- What a small walking robot stands on, at the end of each shank.
- The shank is a tube, 26 mm outside and 24 mm bore. It has two opposite 1.7 mm radial holes, 2 mm from its end.
- A gearmotor inside the tube ends 4.5 mm short of the tube's end.
- The shank may stand at any angle from upright to level, in any direction, and the robot also rolls over its feet.
- Load: up to 26 N when two feet carry the robot.
- The floor is smooth, dry and indoors, and must not be scratched.
- Six a year, and worn ones must be easy to change.

Since the shank can lean any way up to level, the contact surface is a half ball. Its 13.5 mm radius stands 0.5 mm proud of the tube, so the floor meets plastic and not the tube's edge even when the shank lies level.

I turn it from solid acetal rod. It slides and rolls without scratching, and a solid foot weighs only about 10 g.

The ball's flat back sits on the tube's end, which takes the 26 N directly. A spigot of 23.96 mm, 4 mm long, keeps it straight and stays 0.5 mm clear of the motor.

Two M1.6 set screws through the tube's holes only keep it from falling off. Each has 3 mm of thread in the acetal. Taking them out frees a worn foot.

The part in CadQuery (millimetres):

```python
"""Foot, drawn ball up. z runs along the shank from the knee axis; the tube's end, on which the ball's flat back sits, is at z = 80."""

import math
import cadquery as cq

SHANK = 80  # knee axis to the centre of the ball
PILOT_PLAY = 0.04
LEAD_IN = 0.3
TUBE_BORE = 24  # leaves 1 round the gearmotor, for its wires
BALL_D = 27
FOOT_SKIRT, FOOT_SCREW_Z = 4, 78  # the gearmotor ends 0.5 short of the skirt
PITCH = {1.6: 0.35, 2: 0.4, 2.5: 0.45, 3: 0.5, 6: 1}
DRILL_POINT = 0.3  # times the drill


def polar(r, angle):
    return (r * math.cos(math.radians(angle)), r * math.sin(math.radians(angle)))


def tapped(size, thread):
    """A tapped hole with its drill point, to cut from the +y side of the spigot."""
    d = round(size - PITCH[size], 2)
    depth = thread + 2 * PITCH[size]
    mouth = TUBE_BORE / 2
    return (
        cq.Workplane("XY", origin=(0, 0, FOOT_SCREW_Z))
        .polyline([
            (0, mouth),
            (size / 2, mouth),
            (size / 2, mouth - thread),
            (d / 2, mouth - thread),
            (d / 2, mouth - depth),
            (0, mouth - depth - DRILL_POINT * d),
        ])
        .close()
        .revolve(360, (0, 0), (0, 1))
    )


SPIGOT_D = TUBE_BORE - PILOT_PLAY
FOOT_FROM = SHANK - FOOT_SKIRT


def make_foot():
    x, z = polar(BALL_D / 2, 45)
    foot = (
        cq.Workplane("XZ")
        .moveTo(0, FOOT_FROM)
        .lineTo(SPIGOT_D / 2 - LEAD_IN, FOOT_FROM)
        .lineTo(SPIGOT_D / 2, FOOT_FROM + LEAD_IN)
        .lineTo(SPIGOT_D / 2, SHANK)
        .lineTo(BALL_D / 2, SHANK)
        .threePointArc((x, SHANK + z), (0, SHANK + BALL_D / 2))
        .close()
        .revolve(360, (0, 0), (0, 1))
    )
    hole = tapped(1.6, 4)
    return foot.cut(hole).cut(hole.mirror("XZ"))


result = make_foot()
```
